A monitor's picture processor sits on an upright circuit board in a housing without a fan. It needs help to shed its heat.

- The chip is 20 x 20 mm, its top 1.6 mm above the board. It gives off 2.5 W; assume that all of it leaves through the top.
- The air around it may reach 45 °C and rises along the board.
- The chip's case must stay below 110 °C.
- A steel sheet lies parallel to the board, 15.4 mm above the chip's top.
- A joystick switch begins 21 mm to one side of the chip's centre. Keep within 20 mm of the centre in every direction.
- The chip has no mounting holes beside it.
- Yearly need: 50,000.

Bare, the chip has only 4 cm² of top, and at 10 W/m²K in still air 2.5 W would need a rise of over 600 K. It needs about ten times the surface.

A finned block of 28 x 28 x 12 mm gives about 44 cm². Only the 12 cm² on its outside shed 10 W/m²K. The 32 cm² in the gaps shed about 6, as the air is slowed between walls so close. Left bare, the block would rise by 2.5 / (0.0012 x 10 + 0.0032 x 6) = 80 K, to 125 °C in 45 °C air: 15 K too hot.

So it must be anodised, in any colour, since bare aluminium hardly radiates. Its four open sides, 13 cm² in all, then radiate about 8 W/m²K more. The rise falls to 2.5 / (0.0012 x 10 + 0.0032 x 6 + 0.0013 x 8) = 60 K, or 105 °C. Any heat that goes into the board lowers this.

The six fins are 1.5 mm thick, with 3.8 mm gaps, and run upright so that warm air can rise between them. The 2.5 mm base carries heat out to the 4 mm that overhang the chip on each side. At 12 mm high, the block leaves 3.4 mm to the steel sheet.

The section is the same all along, so it is extruded in aluminium 6063, sawn to length and then anodised. It is bonded to the chip, since there is nothing to screw it to.

The model, in FreeCAD:

```python
"""Heat sink."""

import FreeCAD as App
import Part
from FreeCAD import Vector

SINK_W, SINK_H, SINK_FINS = 28, 12, 6


def sink_outline():
    fin, base = 1.5, 2.5
    pitch = (SINK_W - fin) / (SINK_FINS - 1)
    gaps = [SINK_W / 2 - fin - n * pitch for n in range(SINK_FINS - 1)]
    teeth = [p for x in gaps for p in ((x, SINK_H), (x, base), (x - pitch + fin, base), (x - pitch + fin, SINK_H))]
    return [(-SINK_W / 2, 0), (SINK_W / 2, 0), (SINK_W / 2, SINK_H), *teeth, (-SINK_W / 2, SINK_H)]


outline = sink_outline()
length = SINK_W

points = [Vector(x, y, -length / 2) for x, y in outline]
profile = Part.Face(Part.makePolygon(points + [points[0]]))
result = profile.extrude(Vector(0, 0, length))
Part.show(result)
```
